Design a tray that carries a rover's electronics and lifts out loaded. The bay is 225 x 225 mm between frame bars, and the tray goes in from above. Four M4 pillars, 30 mm high, stand on a 192 mm square about the bay's middle, which is the datum (x forward, y left).

Fixing points in mm:
- fuse block, M4: (-65, -97), (-65, 13)
- 12 V converter, M4: (-3, -94), (-3, -26)
- 5 V converter, M4: (59, -92), (59, -28)
- inertial sensor, M4: (-1, 0), (25, 0)
- control board, on M3 pillars: x = -69 and 27, y = 22 and 100
- computer, on M2.5 pillars: x = 44.5 and 93.5, y = 3 and 61

Together they weigh about 0.6 kg. The converters get warm. Units must come off from above without anyone holding a nut below. One a year.

A flat plate is enough: every unit has its own feet or pillars, and 0.6 kg on four posts hardly bends it. I use 3 mm 5052-H32, laser-cut and deburred. Aluminium also spreads the converters' heat, as they lie flat on it.

At 210 x 210 mm it leaves 7.5 mm to the frame bars on every side, so it comes up past them without catching. The corners have 6 mm radii. Four 4.5 mm holes on the 192 mm square take the pillar screws.

The M4 units are to be undone from above, so their eight holes are 5.4 mm, for clinch nuts pressed in from below. Boards stand on threaded pillars, screwed on from below through four holes of 3.4 mm and four of 2.9.

These sixteen holes are drilled in a jig after deburring. Their edges thus stay sharp, which the clinch nuts need to grip. The board's outer holes lie only 5 mm from the tray's edge, enough for an M3 screw head.

The part in build123d (millimetres):

```python
"""Electronics tray. The bay's middle, the datum, lies at x = 133, y = 0 here; the tray's underside is at z = 0."""

from build123d import *

SIDES = (-1, 1)  # right, left
CLEAR = {2.5: 2.9, 3: 3.4, 4: 4.5, 5: 5.5, 6: 6.6}  # clearance holes
SHEET = 3
FRAME_Z = 113
TRAY_X = 133
TRAY_SIZE = 210
TRAY_HOLES = 192
TRAY_RISE = 30
TRAY_Z = FRAME_Z + TRAY_RISE + SHEET
EAR_T = 3
EAR_L = 10
CLINCH_HOLE = 5.4
UNITS = {
    "Wheel driver": ((40, 64, 22), {"encoder": (0, -24, 16, 7), "phases": (0, -8, 18, 9), "signal": (0, 8, 12, 7), "power": (0, 24, 16, 9)}),
    "Stepper driver": ((24, 86, 55), {"power": (0, -33, 10, 12), "motor": (0, -12, 10, 22), "signal": (0, 24, 10, 22)}),
    "Main fuse": ((26, 46, 18), {"in": (0, 14, 12, 12), "out": (0, -14, 12, 12), "tap": (-6, 0, 8, 7), "charge": (6, 0, 8, 7)}),
    "Contactor": ((44, 50, 50), {"in": (-12, -15, 12, 12), "out": (12, -15, 12, 12), "hold out": (-12, 1, 12, 7), "hold in": (12, 1, 12, 7), "coil minus": (-12, 17, 12, 7), "coil plus": (12, 17, 12, 7)}),
    "Energy logger": ((44, 78, 20), {"plus in": (-12, -30, 10, 10), "minus in": (-12, 30, 10, 10), "plus out": (12, -30, 10, 10), "minus out": (12, 30, 10, 10)}),
    "Fuse block": ((44, 100, 24), {"plus": (-12, 24, 10, 10), "minus": (-12, 41, 10, 10), **{k: (12, -42 + 12 * k, 14, 8) for k in range(8)}}),
    "Servo converter": ((60, 58, 24), {"in": (0, -18, 16, 8), "out": (0, 18, 16, 8)}),
    "Logic converter": ((44, 54, 22), {"in": (0, -18, 16, 8), "out": (0, 18, 16, 8)}),
    "Inertial sensor": ((20, 16, 8), {"signal": (0, 0, 12, 6)}),
}
BOARD_AT = (112, 61)
BOARD_HOLES = (96, 78)
COMPUTER_AT = (202, 42)
COMPUTER_HOLES = [(a * 24.5, y) for a in SIDES for y in (-39, 19)]


def square_of(width, height=None):
    return [(a * width / 2, b * (height or width) / 2) for a in SIDES for b in SIDES]


def rectangle(x0, y0, x1, y1, radius=0, mode=Mode.ADD):
    with Locations(((x0 + x1) / 2, (y0 + y1) / 2)):
        RectangleRounded(abs(x1 - x0), abs(y1 - y0), radius, mode=mode) if radius else Rectangle(abs(x1 - x0), abs(y1 - y0), mode=mode)


def holes(d, points):
    with Locations(*points):
        Circle(d / 2, mode=Mode.SUBTRACT)


def ear_holes(kind):
    return [(0, s * (UNITS[kind][0][1] + EAR_L) / 2) for s in SIDES]


DRIVERS = [Pos(x, s * 50, FRAME_Z) * Rot(0, 0, 90 - 90 * s) for s in SIDES for x in (-430, 430)]
STEPPER_DRIVER, MAIN_FUSE, CONTACTOR, LOGGER = Pos(295, 0, FRAME_Z), Pos(-109, -60, FRAME_Z), Pos(-71, -60, FRAME_Z), Pos(-88, 52, FRAME_Z)
FUSE_BLOCK, CONVERTERS, INERTIAL = Pos(68, -42, TRAY_Z), {"Servo converter": Pos(130, -60, TRAY_Z), "Logic converter": Pos(192, -60, TRAY_Z)}, Pos(145, 0, TRAY_Z) * Rot(0, 0, 90)
FLOOR_UNITS = [*[("Wheel driver", at) for at in DRIVERS], ("Stepper driver", STEPPER_DRIVER), ("Main fuse", MAIN_FUSE), ("Contactor", CONTACTOR), ("Energy logger", LOGGER)]
TRAY_UNITS = [("Fuse block", FUSE_BLOCK), *CONVERTERS.items(), ("Inertial sensor", INERTIAL)]
FLOOR_EARS, TRAY_EARS = ([at * Pos(x, y, EAR_T) for kind, at in units for x, y in ear_holes(kind)] for units in (FLOOR_UNITS, TRAY_UNITS))
TRAY_POSTS = [(TRAY_X + x, y) for x, y in square_of(TRAY_HOLES)]
BOARD_POSTS = [(BOARD_AT[0] + x, BOARD_AT[1] + y) for x, y in square_of(*BOARD_HOLES)]
COMPUTER_POSTS = [(COMPUTER_AT[0] + x, COMPUTER_AT[1] + y) for x, y in COMPUTER_HOLES]
TRAY_CLINCHES = [(at.position.X, at.position.Y) for at in TRAY_EARS]
TRAY_DRILLED = {CLINCH_HOLE: TRAY_CLINCHES, CLEAR[3]: BOARD_POSTS, CLEAR[2.5]: COMPUTER_POSTS}

with BuildPart() as part:
    with BuildSketch():
        rectangle(TRAY_X - TRAY_SIZE / 2, -TRAY_SIZE / 2, TRAY_X + TRAY_SIZE / 2, TRAY_SIZE / 2, 6)
        holes(CLEAR[4], TRAY_POSTS)
        for d, points in TRAY_DRILLED.items():
            holes(d, points)
    extrude(amount=SHEET)

result = part.part
```
